- What it does: holds the middle of a sheet-metal feeder bowl on its vibrating drive frame, and sets the floor's height.
- Datum: the frame's top face, on the bowl's axis.
- Frame: an M8 thread on the axis, 15 mm deep. A magnet's armature closes its lower end and must not be touched.
- Bowl floor: 304 sheet, 1.5 mm thick, with a 20.5 mm centre hole. Its underside lies at 17.5 mm and it is welded on.
- The bowl's centre must be released from above with a hand key.
- Loose brass inserts lie round it, so nothing should catch them.
- Shaking at 100 Hz. One per feeder, 100 a year.

A round stepped piece with one hole is lathe work. 304 matches the floor it is welded to.

The lower part is 30 mm in diameter and 17.5 mm high. It leaves a shoulder 5 mm wide, on which the floor lies at its height before welding. Above it a 20 mm boss centres the floor with 0.25 mm of play all round and rises to 34 mm.

An M8 cap screw goes down the middle through a 9 mm hole. Its head sits in a recess 14 mm wide and 8 mm deep, flush with the top, so inserts find no edge under it. The boss keeps 3 mm of wall there.

The head's seat is 26 mm above the frame. A 40 mm screw thus reaches 14 mm into the thread and stops 1 mm short of the armature.

The part in FreeCAD (millimetres):

```python
"""Bowl hub."""

import FreeCAD as App
import Part
from FreeCAD import Vector

CLEARANCE = {3: 3.4, 4: 4.5, 5: 5.5, 6: 6.6, 8: 9}
FRAME_Z = 286
SHEET = 1.5
FLOOR_Z = 292
FLOOR_RISE = 13
HUB_D, HUB_H, HUB_RECESS, HUB_CHAMFER = 20, 34, 14, 0.5
HUB_FLANGE, HUB_SINK = 30, 8
HUB_SHOULDER = FLOOR_Z + FLOOR_RISE - SHEET - FRAME_Z


def drilled(shape, diameter, depth):
    return shape.cut(Part.makeCylinder(diameter / 2, depth, Vector(0, 0, HUB_H - depth)))


hub = Part.makeCylinder(HUB_FLANGE / 2, HUB_SHOULDER)
hub = hub.fuse(Part.makeCylinder(HUB_D / 2, HUB_H)).removeSplitter()
top = [e for e in hub.Edges if abs(e.CenterOfMass.z - HUB_H) < 1e-4]
hub = hub.makeChamfer(HUB_CHAMFER, top)
hub = drilled(hub, CLEARANCE[8], HUB_H)
hub = drilled(hub, HUB_RECESS, HUB_SINK)

result = hub.removeSplitter()
Part.show(result)
```
